The wrist of a palletizing robot hangs on the forearm's end and carries the drive that turns the load. Datum: wrist axis; x right, y forward, z up, in mm.

- Forearm end: radius 60, from x −38 to 100; swings through 121°. Two 52 mm pins enter from outside, each flange held by four M6 on an 84 mm circle.
- Levelling link: pivot at y 300, z 225; two taper bearings 40 × 68 × 19, between x −128 and −68.
- Tool axis: x 0, y 235. Reducer below: seat at z −168, pilot 160, twelve M6 on 175. Motor above: seat at z −88, spigot 110, four M8 on 145.
- Valve plate: two M6 at x 110, y 144 and 180, z −2.
- Load: 100 kg swung at 11 m/s²; 1,000 N m about the tool axis.
- Grease-filled reducer room.
- Low mass. 200 a year.

Fork, drive housing and link tower must keep their axes true to one another, so they are one casting. A356 aluminium, treated to T6, keeps the mass low at the arm's end. Sand cores make the hollow drum and the fork without expensive tooling.

The ears leave 4 mm on each side of the forearm and are 57 mm long, to hold the pins firmly. The right ear stands farther out than the drum, so its cheek leans inward; the left cheek rises into the link's tower.

Side swings try to spread the fork. A bridge 30 mm thick ties both cheeks to the motor's tub, with R12 fillets, and stays clear of the forearm's end over the whole swing. Stress amplitude is still estimated at 57 MPa at the left ear's root, against a fatigue limit of 60 MPa: this is the part's weak spot, to be tested.

The reducer's seat and both centring bores are cut from below in one set-up. The motor's seat faces up, so a back-facing cutter reaches it through the 110 mm bore in that same set-up; its four M8 threads are cut from above. Two plugged bosses fill the reducer with grease.

The part in CadQuery (millimetres):

```python
"""Wrist housing."""

from math import copysign, sin, tan
import cadquery as cq

FRONT_SIDE = (300, 225)
REACH_OUT, TOOL_DROP = 235, 220  # from the wrist pivot to the tool face
PITCH = {6: 1, 8: 1.25}
TIGHT = 0.03
LEAD_IN = 1
TOOLING = 6.6  # holes by which a casting is screwed to the machine's table


class SMALL:
    spigot = 110
    pcd = 145
    screw = 8


class J4:
    pcd = 175
    count = 12
    screw = 6
    pilot = 160
    out = 30  # from the flange's seat to the output face


class LINK_PIVOT:  # bearings 32008
    od = 68
    width = 19
    seal = 8
    cap = 80  # the seal has this diameter too
    washer = 7
    clip = 2.5
    groove = 71
    slot = 2.65  # the groove's width, DIN 472
    boss = 60  # length of the housing
    seat = round(od - TIGHT, 2)


CAP_DEPTH, CAP_SKIN = 8, 2.5
GREASE_PORT, GREASE_WAY, GREASE_INSET = (6, 9), 3, 4  # a pivot's ports take an M6 nipple: thread and depth; the way on; how far inside the cap or seal
EYE_R = 50
PIN_SEAT = 52
NOSE_X = (-38, 100)
FRONT_BOSS_X = -68
EAR_R = 56
EAR_W = 57
EAR_GAP = 4
WRIST_PIN_PCD = 84
DRUM_R, TUB_R, TUB_Z, J4_MOTOR_Z, J4_ROOF = 98, 112, (-93, -12), -88, -116
BRIDGE_Y, BRIDGE_Z, BRIDGE_R = (76, 182), (-54, -24), 12  # the plate that ties both cheeks to the tub; the radius of its edges and of its fillets into the cheeks
DRUM_RIB, FLANGE_ZERO = 24, (6, 12, -152)  # the rib's width; d, depth and height of its hole, which a two-pin gauge lines up with one in the flange
TOOL_FLANGE = (170, 22)
VALVE_Z = -2

J4_SEAT = -TOOL_DROP + TOOL_FLANGE[1] + J4.out
EAR_X = (NOSE_X[0] - EAR_GAP - EAR_W, NOSE_X[1] + EAR_GAP + EAR_W)


def corners(points):
    """For each corner (x, y) or (x, y, radius) of a closed outline: where its rounding starts, its middle and its end."""
    out = []
    for before, here, after in zip(points[-1:] + points[:-1], points, points[1:] + points[:1]):
        p = cq.Vector(here[0], here[1], 0)
        if len(here) < 3 or not here[2]:
            out.append((p, None, p))
            continue
        a = (cq.Vector(before[0], before[1], 0) - p).normalized()
        b = (cq.Vector(after[0], after[1], 0) - p).normalized()
        half = a.getAngle(b) / 2
        leg = here[2] / tan(half)
        out.append((p + a * leg, p + (a + b).normalized() * (here[2] / sin(half) - here[2]), p + b * leg))
    return out


def outline(points, plane="XY", offset=0):
    rounds = corners(points)
    at = rounds[0][0]
    wire = cq.Workplane(plane).workplane(offset=offset).moveTo(at.x, at.y)
    for start, middle, end in rounds:
        if (start - at).Length > 1e-6:
            wire = wire.lineTo(start.x, start.y)
        if middle is not None:
            wire = wire.threePointArc((middle.x, middle.y), (end.x, end.y))
        at = end
    return wire.close()


def oblong(x0, x1, y0, y1, r=0):
    return [(x0, y0, r), (x1, y0, r), (x1, y1, r), (x0, y1, r)]


def axis_z(centre):
    """A section plane: x is the radius, y runs along +Z."""
    return cq.Plane((*centre, 0), (1, 0, 0), (0, -1, 0))


def axis_x(centre, x=0):
    """A section plane: x is the radius, y runs along +X."""
    return cq.Plane((x, *centre), (0, 1, 0), (0, 0, -1))


def turned(profile, plane):
    """Revolves (radius, height[, corner radius]) points about the section plane's y axis."""
    return outline(profile, plane).revolve(360, (0, 0), (0, 1))


def disc(r, z0, z1, plane, edge=(0, 0)):
    return turned([(0, z0), (r, z0, edge[0]), (r, z1, edge[1]), (0, z1)], plane)


def bore(d, face, floor, plane):
    """A machined seat from its face to its floor, with a lead-in."""
    way = 1 if face > floor else -1
    return turned([(0, floor), (d / 2, floor), (d / 2, face - way * LEAD_IN), (d / 2 + LEAD_IN, face), (0, face)], plane)


def pad(points, z0, z1, plane="XY", edge=(0, 0)):
    """Extrudes an outline from z0 up to z1 and rounds the edges of those two ends."""
    solid = outline(points, plane, z0).extrude(z1 - z0)
    normal = solid.plane.zDir
    for far, r in zip((False, True), edge):
        if r:
            solid = solid.faces(cq.selectors.DirectionMinMaxSelector(normal, far)).edges().fillet(r)
    return solid


def tapped(at, screw, depth):
    """Blind threads at the given points, with their core holes drilled deeper; the depth's sign is its way along the normal."""
    drill_depth = depth + copysign(2.5 * PITCH[screw], depth)
    threads = at.circle(screw / 2).extrude(depth)
    return threads.union(at.circle((screw - PITCH[screw]) / 2).extrude(drill_depth))


def clip_depth(pivot):
    """From a housing's capped face to its circlip."""
    return CAP_SKIN + pivot.washer + pivot.width


def clip_groove(pivot, depth, plane):
    """The circlip lies so deep under the plane, against its groove's far flank."""
    return disc(pivot.groove / 2, -depth - pivot.clip, pivot.slot - depth - pivot.clip, plane)


TOOL_AXIS = (0, REACH_OUT)
TOWER_X = (FRONT_BOSS_X - 46, FRONT_BOSS_X - 8)
VALVE_SCREWS = [(110, 144), (110, 180)]
MOTOR_SEAT_R = 89

tool, pin, front = axis_z(TOOL_AXIS), axis_x((0, 0)), axis_x(FRONT_SIDE)
low, top = TUB_Z
y, z = FRONT_SIDE
inner = EAR_X[1] - EAR_W

# the right cheek leans in from its ear to the tub
cheek = [(0, -EAR_R + 6), (135, low + 3, 30), (REACH_OUT - 20, low + 3), (REACH_OUT - 20, top - 2), (140, top + 4, 60), (10, EAR_R - 6)]
fork = pad(cheek, 60, inner + 30, "YZ").intersect(
    pad([(inner, -10), (inner + 28, -10), (inner + 28, 60, 80), (TUB_R - 6, REACH_OUT - 10), (80, REACH_OUT - 10), (80, 165, 20), (inner, 90, 40)], low, EAR_R)
)
# the left cheek rises into the tower for the front link
fork = fork.union(
    pad([(5, -EAR_R + 8), (135, low + 3, 30), (y + 5, low + 3, 20), (y + 42, top + 20, 100), (y + 38, z - 10), (y - 36, z + 5), (165, 62, 70), (10, EAR_R - 8)], *TOWER_X, "YZ", edge=(5, 5))
)
fork = fork.union(pad(oblong(*BRIDGE_Y, *BRIDGE_Z, BRIDGE_R), TOWER_X[1] - 6, inner + 4, "YZ"))
# the bridge's joints with the left and the right cheek
joints = cq.selectors.BoxSelector(
    (TOWER_X[1] - 1, BRIDGE_Y[0] - 1, BRIDGE_Z[0] - 1), (TOWER_X[1] + 1, BRIDGE_Y[1] + 1, BRIDGE_Z[1] + 1)
) + cq.selectors.BoxSelector(
    (80 - 1, BRIDGE_Y[0] - 1, BRIDGE_Z[0] - 1), (inner + 1, BRIDGE_Y[1] + 1, BRIDGE_Z[1] + 1)
)
fork = fork.edges(joints).fillet(BRIDGE_R)

wrist = (
    turned([(0, J4_SEAT), (DRUM_R, J4_SEAT), (DRUM_R, low, 4), (TUB_R, low, 5), (TUB_R, top, 4), (0, top)], tool)
    .union(fork)
    .union(pad(oblong(92, 124, VALVE_SCREWS[0][1] - 12, VALVE_SCREWS[1][1] + 12, 8), top - 26, VALVE_Z, edge=(5, 0)))
    .cut(pad([(y + 18, 10, 10), (y + 18, z - 55, 8), (y - 36, z - 42, 8), (172, 35, 12), (172, 10, 8)], TOWER_X[0] + 16, TOWER_X[1] + 5, "YZ", edge=(4, 0)))
    .union(pad([(-100, top - 10), (-35, top - 10), (-60, top + 110, 200), (-80, z - 45), (-100, z - 45)], -y - 38, -y - 24, "XZ", edge=(4, 4)))
    .union(disc(EAR_R, inner - 1, EAR_X[1], pin, edge=(3, 0)))
    .union(disc(EAR_R, EAR_X[0], EAR_X[0] + EAR_W, pin, edge=(0, 3)))
    .cut(disc(EAR_R + 2, TOWER_X[0] - 5, EAR_X[0], pin))
    .union(disc(EYE_R, FRONT_BOSS_X - LINK_PIVOT.boss, FRONT_BOSS_X, front))
    .union(pad(oblong(-DRUM_RIB / 2, DRUM_RIB / 2, REACH_OUT - TUB_R + 1, REACH_OUT - DRUM_R + 6, 4), J4_SEAT + 4, low + 8, edge=(3, 0)))
    .union(disc(19, -DRUM_R - 14, DRUM_R + 14, axis_x((REACH_OUT, -132)), edge=(5, 5)))  # bosses of the grease plugs
)

pilot, spigot = J4.pilot / 2, SMALL.spigot / 2
wrist = (
    wrist.cut(turned([
        (0, J4_SEAT - 10), (pilot, J4_SEAT - 10), (pilot, J4_SEAT + 10), (pilot + 1, J4_SEAT + 10), (pilot + 1, J4_ROOF, 4), (spigot, J4_ROOF), (spigot, J4_MOTOR_Z),
        (MOTOR_SEAT_R, J4_MOTOR_Z), (MOTOR_SEAT_R, J4_MOTOR_Z - 1), (TUB_R - 16, J4_MOTOR_Z - 1), (TUB_R - 14, top + 1), (0, top + 1)], tool))
    .cut(disc(PIN_SEAT / 2, EAR_X[0] - 20, EAR_X[1] + 20, pin))
    .cut(disc(LINK_PIVOT.seat / 2, -140, -50, front))
    .cut(bore(J4.pilot, J4_SEAT, J4_SEAT + 10, tool))
    .cut(bore(SMALL.spigot, J4_MOTOR_Z, J4_MOTOR_Z - 5, tool))
    .cut(bore(PIN_SEAT, EAR_X[1], EAR_X[1] - 10, pin))
    .cut(bore(PIN_SEAT, EAR_X[0], EAR_X[0] + 10, pin))
)

# Cap seat, through bore, circlip groove and seal seat
housing = axis_x(FRONT_SIDE, FRONT_BOSS_X)
seal_step = LINK_PIVOT.seal - LINK_PIVOT.boss
wrist = (
    wrist.cut(bore(LINK_PIVOT.cap, 0, -CAP_DEPTH, housing))
    .cut(bore(LINK_PIVOT.seat, -CAP_DEPTH, -LINK_PIVOT.boss / 2, housing))
    .cut(bore(LINK_PIVOT.cap, -LINK_PIVOT.boss, seal_step, housing))
    .cut(bore(LINK_PIVOT.seat, seal_step, -CAP_DEPTH - 2, housing))
    .cut(clip_groove(LINK_PIVOT, clip_depth(LINK_PIVOT), housing))
)

# tooling holes
bridge_top = cq.Workplane("XY", origin=(0, 0, BRIDGE_Z[1])).pushPoints([(px, py) for px in (-50, 0, 50) for py in (94, 112)])
tower_side = cq.Workplane("YZ", origin=(TOWER_X[0], 0, 0)).pushPoints([(298, 140), (228, 80), (200, 28), (298, 28)])
wrist = wrist.cut(bridge_top.circle(TOOLING / 2).extrude(-(BRIDGE_Z[1] - BRIDGE_Z[0] + 2)))
wrist = wrist.cut(tower_side.circle(TOOLING / 2).extrude(20))

# screws of the reducer, the motor, the wrist pins and the valve
reducer = cq.Workplane("XY", origin=(*TOOL_AXIS, J4_SEAT)).polarArray(J4.pcd / 2, 180 / J4.count, 360, J4.count)
motor = cq.Workplane("XY", origin=(*TOOL_AXIS, J4_MOTOR_Z)).polarArray(SMALL.pcd / 2, 45, 360, 4)
right_pin = cq.Workplane("YZ", origin=(EAR_X[1], 0, 0)).polarArray(WRIST_PIN_PCD / 2, 45, 360, 4)
left_pin = cq.Workplane("YZ", origin=(EAR_X[0], 0, 0)).polarArray(WRIST_PIN_PCD / 2, 45, 360, 4)
valve = cq.Workplane("XY", origin=(0, 0, VALVE_Z)).pushPoints(VALVE_SCREWS)
wrist = (
    wrist.cut(tapped(reducer, J4.screw, 17))
    .cut(tapped(motor, SMALL.screw, -20))
    .cut(tapped(right_pin, 6, -16))
    .cut(tapped(left_pin, 6, 16))
    .cut(tapped(valve, 6, -14))
)

# both grease plugs of the drum
wrist = wrist.cut(cq.Workplane("YZ").center(REACH_OUT, -132).circle(10 / 2).extrude(DRUM_R + 14, both=True))

# Grease goes in behind the seal, through both bearings, and out under the cap; set screws close the two ports.
grease = cq.Workplane("XY", origin=(FRONT_BOSS_X, y, z + EYE_R)).pushPoints(
    [(-CAP_DEPTH - GREASE_INSET, 0), (seal_step + GREASE_INSET, 0)]
)
wrist = wrist.cut(tapped(grease, GREASE_PORT[0], -GREASE_PORT[1]))
wrist = wrist.cut(grease.circle(GREASE_WAY / 2).extrude(-(EYE_R + 1 - LINK_PIVOT.od / 2)))

# the gauge's hole in the drum's rib
zero = cq.Workplane("XZ", origin=(0, REACH_OUT - TUB_R + 1, FLANGE_ZERO[2]))
wrist = wrist.cut(zero.circle(FLANGE_ZERO[0] / 2).extrude(-FLANGE_ZERO[1]))

result = wrist
```
